- Holds one arm's gearbox upright under the top plate of a hanging delta robot.
- Datum: the shoulder axis, and the bracket's inner face, which looks toward the arm. x points outward, y up.
- Gearbox: 90 mm pilot, 19 mm long; flange 118 x 7 mm, seated 20 mm out from the inner face; eight M5 x 20 screws on a 109 mm circle.
- Top plate: underside at y = 90. Four M6 screws at x = ±16 and ±48 reach 11.5 mm down; two 6 mm dowels at x = ±32 reach 10 mm down. All lie 12.5 mm out from the inner face.
- Tie plate on the inner side: one M6 x 30 screw at x = -53, y = 43, with 11 mm left for its thread.
- Zeroing fixture: two seats with 6 mm shanks, 10 mm long, at x = ±35, y = 67, and a 9 mm passage between them.
- A leaning shaft passes the inner face's rim: keep 3 mm free across the face and 5 mm deep.
- Peak torque 120 N m. Dry hall. 450 a year.

The bracket takes 120 N m into the top plate. Across the outer M6 screws, 96 mm apart, that is 1.25 kN, which a plain aluminium plate and M6 threads carry easily. I mill it from 25 mm 6061 and anodise it.

The outline is a 60 mm radius round the gearbox, carried up 120 mm wide to the top plate. The full 25 mm stays at the top, so the M6 threads and dowels sit in the middle of the edge. A 5 mm recess brings the flange seat to 20 mm; it is 120 mm across, 1 mm clear of the flange all round, and runs out to the sides below y = 35. Six M5 holes are blind and two come through.

A 3 x 5.2 mm chamfer round the inner face, except along the top, clears the leaning shaft. The tie screw's head sinks 6.5 mm, which leaves 18.5 mm under it. The model has the same hole at x = 53 too, where the tie plate has no screw; it does no harm, but serves nothing and can be left out. The seat at x = 35 has a 3.3 mm hole behind it, to knock the shank out.

The model, in FreeCAD:

```python
"""Gearbox bracket. Lies on its inner face: x outward, y up, z toward the motor."""

import FreeCAD as App
import Part
from FreeCAD import Vector
from math import cos, radians, sin, tan

PITCH = {3: 0.5, 4: 0.7, 5: 0.8, 6: 1, 10: 1.5}
TAP_DRILL = {3: 2.5, 4: 3.3, 5: 4.2, 6: 5, 10: 8.5}
CLEARANCE = {3: 3.4, 4: 4.5, 5: 5.5, 6: 6.6}
COUNTERBORE = {4: 8, 6: 11}
DRILL_POINT = 140
LEAD_IN = 0.5
DOWEL_PRESS = 0.02
DOWEL_D = 6
DOWEL_SEAT_D = DOWEL_D - DOWEL_PRESS
BRACKET_W, BRACKET_TOP, BRACKET_T = 120, 90, 25
BRACKET_CHAMFER, BRACKET_CHAMFER_ANGLE = 3, 30  # round the inner face; the leaning telescope passes there
BRACKET_CHAMFER_L = BRACKET_CHAMFER / tan(radians(BRACKET_CHAMFER_ANGLE))
FLANGE_OPEN_HOLES = (225, 315)  # these two come through the inner face
FLANGE_THREAD = 15
RECESS_D, RECESS_DEPTH, RECESS_STEP_Z = 120, 5, 35
BRACKET_SCREWS_X, BRACKET_DOWELS_X = (-48, -16, 16, 48), (-32, 32)
FRAME_THREAD, FRAME_DOWEL_DEPTH, FRAME_SINK = 14, 10, 6.5
ZERO_Z, ZERO_X, ZERO_HOLE_D = 67, 35, 9  # seats of the zeroing fixture
ZERO_KNOCK_OUT_D = 3.3
ZERO_SHANK_L = 10
TIE_SCREW_X, TIE_SCREW_Z = 53, 43
GEAR_D = 90
GEAR_FLANGE_PCD = 109

UP, DOWN = Vector(0, 0, 1), Vector(0, 0, -1)


def polar(r, angle):
    return r * cos(radians(angle)), r * sin(radians(angle))


def circle_of(pcd, count, start=0):
    return [polar(pcd / 2, start + k * 360 / count) for k in range(count)]


def point_length(d):
    return d / 2 / tan(radians(DRILL_POINT / 2))


def tap_drill_depth(size, thread):
    return thread + 4 * PITCH[size]


def drilled(origin, into, *steps, sink=0, point=False):
    """A hole from origin along into, in (diameter, depth) steps, with a countersink of that diameter and the drill's point if asked."""
    first, (last, bottom) = steps[0][0], steps[-1]
    pieces, top = [], 0
    if sink:
        top = (sink - first) / 2
        pieces.append(Part.makeCone(sink / 2, first / 2, top, origin, into))
    for d, depth in steps:
        pieces.append(Part.makeCylinder(d / 2, depth - top, origin + into * top, into))
        top = depth
    if point:
        pieces.append(Part.makeCone(last / 2, 0, point_length(last), origin + into * bottom, into))
    return pieces[0].multiFuse(pieces[1:])


def tapped(origin, into, size, thread):
    """A blind metric thread with its tap drill's hole."""
    return drilled(origin, into, (size, thread), (TAP_DRILL[size], tap_drill_depth(size, thread)), point=True)


FLANGE_SCREWS = circle_of(GEAR_FLANGE_PCD, 8)
FLANGE_THROUGH = [polar(GEAR_FLANGE_PCD / 2, a) for a in FLANGE_OPEN_HOLES]
FLANGE_BLIND = [p for p in FLANGE_SCREWS if p not in FLANGE_THROUGH]

half = BRACKET_W / 2
inner_half = half - BRACKET_CHAMFER

# straight upper part, with the chamfer in its section
section = Part.makePolygon([
    Vector(-inner_half, 0, 0),
    Vector(inner_half, 0, 0),
    Vector(half, 0, BRACKET_CHAMFER_L),
    Vector(half, 0, BRACKET_T),
    Vector(-half, 0, BRACKET_T),
    Vector(-half, 0, BRACKET_CHAMFER_L),
    Vector(-inner_half, 0, 0),
])
bracket = Part.Face(section).extrude(Vector(0, BRACKET_TOP, 0))

# round lower part
round_chamfer = Part.makeCone(inner_half, half, BRACKET_CHAMFER_L, Vector(0, 0, 0), UP, 180)
round_wall = Part.makeCylinder(half, BRACKET_T - BRACKET_CHAMFER_L, Vector(0, 0, BRACKET_CHAMFER_L), UP, 180)
for piece in (round_chamfer, round_wall):
    piece.rotate(Vector(0, 0, 0), UP, 180)
bracket = bracket.multiFuse([round_chamfer, round_wall]).removeSplitter()

# recess for the gearbox's flange
recess_z = BRACKET_T - RECESS_DEPTH
recess = Part.makeCylinder(RECESS_D / 2, RECESS_DEPTH, Vector(0, 0, recess_z))
recess = recess.fuse(Part.makeBox(2 * BRACKET_W, BRACKET_W, RECESS_DEPTH,
                                  Vector(-BRACKET_W, RECESS_STEP_Z - BRACKET_W, recess_z))).removeSplitter()
bracket = bracket.cut(recess)

holes = [drilled(Vector(0, 0, recess_z), DOWN, (GEAR_D, BRACKET_T), sink=GEAR_D + 2 * LEAD_IN)]
for x, y in FLANGE_BLIND:
    holes.append(tapped(Vector(x, y, recess_z), DOWN, 5, FLANGE_THREAD))
for x, y in FLANGE_THROUGH:
    holes.append(drilled(Vector(x, y, recess_z), DOWN, (5, FLANGE_THREAD), (TAP_DRILL[5], BRACKET_T)))
for x in (-TIE_SCREW_X, TIE_SCREW_X):
    holes.append(drilled(Vector(x, TIE_SCREW_Z, BRACKET_T), DOWN,
                         (COUNTERBORE[6], FRAME_SINK), (CLEARANCE[6], BRACKET_T)))
holes.append(Part.makeCylinder(ZERO_HOLE_D / 2, BRACKET_T, Vector(0, ZERO_Z, 0)))
holes.append(Part.makeCylinder(ZERO_KNOCK_OUT_D / 2, BRACKET_T, Vector(ZERO_X, ZERO_Z, 0)))
for side in (-1, 1):
    holes.append(drilled(Vector(side * ZERO_X, ZERO_Z, 0), UP,
                         (DOWEL_SEAT_D, ZERO_SHANK_L + 3), sink=DOWEL_D + 2 * LEAD_IN, point=True))
for x in BRACKET_SCREWS_X:
    holes.append(tapped(Vector(x, BRACKET_TOP, BRACKET_T / 2), Vector(0, -1, 0), 6, FRAME_THREAD))
for x in BRACKET_DOWELS_X:
    holes.append(drilled(Vector(x, BRACKET_TOP, BRACKET_T / 2), Vector(0, -1, 0),
                         (DOWEL_SEAT_D, FRAME_DOWEL_DEPTH + 2), sink=DOWEL_D + 2 * LEAD_IN, point=True))
for hole in holes:
    bracket = bracket.cut(hole)

result = bracket
Part.show(result)
```
